This part carries current from a fixed post to a turning sleeve, and from there to the LEDs of a flying toy. The sleeve is nickel-plated brass, 5 mm in diameter, and turns at 750 rpm. The current is 0.3 A at 3.7 V.

Take the screw hole in the post's top as datum. The sleeve's axis runs across, 8.0 mm ahead and 4.23 mm above. The post is 3 mm wide and flat, from 3.5 mm behind the hole to 1.5 mm ahead. It has a pilot for a 1.4 mm screw and a peg, 1.0 mm in diameter and 0.6 high, 2.6 mm behind the hole. A thin lead is soldered on behind the peg before assembly.

The sleeve can move 0.1 mm in its bearings. The motor has little torque to spare, so friction at the sleeve should stay below 0.5 mN·m. Two per toy, 200,000 a year.

A leaf spring that is its own conductor needs no other piece. I stamp it from phosphor bronze, 3 mm wide and 0.1 mm thick, with gold over nickel so that a light touch still conducts.

The flat tail takes the screw in a 1.6 mm hole and the peg in a 1.1 mm hole, so tightening the screw cannot turn the leaf. It runs on to 4 mm behind the screw for the lead.

Ahead of the post the leaf rises at 15 degrees and touches the sleeve from below. It is 8.5 mm long, so its end stays well past the contact point. It is bent 6 degrees further than it sits. Over 6.6 mm that is 0.7 mm of deflection and about 0.15 N of force, so 0.1 mm of sleeve movement changes the force little.

At a friction coefficient of 0.3 the drag is 0.15 × 0.3 × 2.5 = 0.11 mN·m. Bending stress is about 220 MPa, which hard bronze takes. The burr faces away from the sleeve.

CAD program (CadQuery, mm):

```python
"""Brush."""

from math import cos, radians, sin
import cadquery as cq

brush_w = 3
brush_t = 0.1
brush_tail = 4
brush_foot = 2.2
brush_leaf = 8.5
brush_rise = 15
brush_bend_r = 0.4
brush_peg, peg_d = 2.6, 1
clear_d = 1.6


def bend_end(r):
    """Where the bend's arc of radius r meets the leaf, in the XZ plane."""
    a = radians(brush_rise)
    return brush_foot + r * sin(a), brush_bend_r + brush_t - r * cos(a)


def make_brush():
    """Origin under its screw; the leaf points to +x. Drawn as it sits under the sleeve; it is made with the leaf bent up 21 degrees, not 15."""
    strip = (
        cq.Workplane("XZ")
        .moveTo(-brush_tail, 0)
        .lineTo(brush_foot, 0)
        .tangentArcPoint(bend_end(brush_bend_r + brush_t), relative=False)
        .polarLine(brush_leaf, brush_rise)
        .polarLine(brush_t, brush_rise + 90)
        .lineTo(*bend_end(brush_bend_r))
        .tangentArcPoint((brush_foot, brush_t), relative=False)
        .lineTo(-brush_tail, brush_t)
        .close()
        .extrude(brush_w / 2, both=True)
    )
    screw_hole = cq.Workplane("XY").circle(clear_d / 2).extrude(brush_t)
    peg_hole = cq.Workplane("XY").center(-brush_peg, 0).circle((peg_d + 0.1) / 2).extrude(brush_t)
    return strip.cut(screw_hole).cut(peg_hole)


result = make_brush()
```
